Close the back of an 80 mm robot joint over its electronics and steady the end of its output tube. From the housing's shoulder, there is a spigot 75.96 across and 2.5 high whose rim has M2.5 threads on a 68 circle at 30° in each quadrant; a 75 mm board carrier stands inside, the driver's face is at 20.9 with screw notches at the same angles, and a 20 x 27 x 4 bearing belongs at 24.5 on the 19.98 tube, which ends at 30. Two power sockets, together 13.2 x 10.2, stand at (0, -28) up to 29.5, and two bus sockets, 4.2 x 18.5 together, at (20.5, 0) up to 25.1 with latches on their outer side; the room is dusty but dry, and 1,200 go out a year.

The bearing must line up with the housing, so the 76 spigot bore and the 27.02 bearing seat are turned in one chucking. 6061 keeps the cover light. The bearing is bonded, because a light press in aluminium loosens when warm.

- **Shell.** The wall is 2 and the back 1.5, which makes the cover 26 long. The inside clears the carrier by 0.5 all round.
- **Boss.** A 32 mm boss runs on to 30 and gives the bearing a 2.5 wall. Its 20.6 hole leaves 0.3 round the tube, small enough to keep coarse dust out.
- **Screws.** A 1.5 back is too thin for countersunk M2.5 heads. Four lugs, 2 thick inside, bring it to 3.5 there and tie it to the wall. They end 1.6 above the driver.
- **Windows.** One is 15 x 12.4 for power. The bus window is 8.4 x 20.6 and shifted 1 mm outward for the latches. Gaps of 1 to 3 mm round the sockets alone let this room's dust straight onto the driver, so a pad of soft silicone foam lies under each window, 4.5 thick, with a close hole for each socket and 1.5 of overlap round the window; the 3.6 between driver and back squeezes it by a fifth. The pads, 18 x 15.4 and 11.4 x 23.6, are slipped over the sockets before the cover goes on. In the open bus window the foam can rise to 25.4, 0.3 above the sockets, and there the plugs press it down.

The cover is milled after turning, then deburred and anodised.

CAD program (build123d, mm):

```python
"""Rear cover."""

from math import cos, radians, sin
from build123d import *

EDGE, LEAD = 0.3, 0.5  # broken edge, lead-in chamfer
PILOT_PLAY = 0.02
SCREW_HOLE = 2.7
QUARTERS = (0, 90, 180, 270)
BODY_D = 80
RING_AT, RING_L, BRIM_T, HOUSING_L, COVER_L = 10, 20.5, 2.5, 25.5, 26
HOUSING_AT = RING_AT + RING_L + BRIM_T
COVER_AT = HOUSING_AT + HOUSING_L
TUBE_D, TUBE_L = 20, 88.5
SPIGOT_D = 76
REAR_PCD = 68
COVER_ANGLES = [q + 30 for q in QUARTERS]
TAIL_D, TAIL_W = 27, 4  # 6704
TAIL_SEAT = TAIL_D + PILOT_PLAY
BAY_W = 8
POWER_PLACES = [(s * 4, -28) for s in (-1, 1)]
BUS_PLACES = [(20.5, s * 5.1) for s in (-1, 1)]
POWER_WINDOW, BUS_WINDOW, LATCH_ROOM, WINDOW_R = (15, 12.4), (8.4, 20.6), 2, 1.7  # a foam pad under each window closes the gaps round its sockets
COVER_BACK_T, COVER_BOSS_D, COVER_SINK, TUBE_GAP = 1.5, 32, 5.6, 0.6
COVER_FLOOR = COVER_L - COVER_BACK_T
COVER_LUG_BORE, COVER_LUG_AT, COVER_BAY_R, COVER_BAY_SPAN = 62, COVER_FLOOR - 2, 33.8, (42, 108)  # four lugs tie the screws' seats to the wall, 1.6 above the driver


def polar(r, angle):
    return r * cos(radians(angle)), r * sin(radians(angle))


def around(pcd, angles, z, front=False):
    """Places on a hole circle, facing the rear or the front."""
    return [Pos(*polar(pcd / 2, a), z) * Rot(180 * front, 0, 0) for a in angles]


def corners(profile):
    """A turned profile's corners (diameter, z) or (diameter, z, chamfer) as points (radius, z)."""
    points = [Vector(c[0] / 2, c[1]) for c in profile]
    out = []
    for k, (corner, point) in enumerate(zip(profile, points)):
        sides = (points[k - 1], points[(k + 1) % len(points)])
        out += [point + (side - point).normalized() * corner[2] for side in sides] if len(corner) > 2 else [point]
    return [(p.X, p.Y) for p in out]


def half_section(profile):
    with BuildSketch(Plane.XZ) as section:
        with BuildLine():
            Polyline(*corners(profile), close=True)
        make_face()
    return section.sketch


def bays(r, span, z, turns=QUARTERS):
    """Arcs of the bay's width, a quarter turn apart."""
    with BuildSketch(Plane.XY.offset(z)) as sketch:
        for q in turns:
            with BuildLine(mode=Mode.PRIVATE) as path:
                CenterArc((0, 0), r, q + span[0], span[1] - span[0])
            SlotArc(path.edge(), BAY_W)
    return sketch.sketch


def cover_profile():
    end, seat = TUBE_L - COVER_AT, COVER_FLOOR + TAIL_W
    return [(SPIGOT_D, 0, EDGE), (BODY_D, 0, 0.2), (BODY_D, COVER_L, LEAD), (COVER_BOSS_D, COVER_L), (COVER_BOSS_D, end, LEAD), (TUBE_D + TUBE_GAP, end, EDGE),
            (TUBE_D + TUBE_GAP, seat + LEAD), (TAIL_D - 2, seat + LEAD), (TAIL_D - 2, seat), (TAIL_SEAT, seat), (TAIL_SEAT, COVER_FLOOR, EDGE), (COVER_LUG_BORE, COVER_FLOOR),
            (COVER_LUG_BORE, COVER_LUG_AT), (SPIGOT_D, COVER_LUG_AT)]


def cover_windows():
    return {"power sockets": ((0, POWER_PLACES[0][1]), POWER_WINDOW), "bus sockets": ((BUS_PLACES[0][0] + LATCH_ROOM / 2, 0), BUS_WINDOW)}


with BuildPart() as cover:
    revolve(half_section(cover_profile()), Axis.Z)
    extrude(bays(COVER_BAY_R, COVER_BAY_SPAN, COVER_LUG_AT), COVER_FLOOR - COVER_LUG_AT, mode=Mode.SUBTRACT)
    with BuildSketch(Plane.XY.offset(COVER_FLOOR)):
        for centre, size in cover_windows().values():
            with Locations(centre):
                RectangleRounded(*size, WINDOW_R)
    extrude(amount=COVER_BACK_T, mode=Mode.SUBTRACT)
    with Locations(around(REAR_PCD, COVER_ANGLES, COVER_L)):
        CounterSinkHole(SCREW_HOLE / 2, COVER_SINK / 2, COVER_L - COVER_LUG_AT, 90)

result = cover.part
```
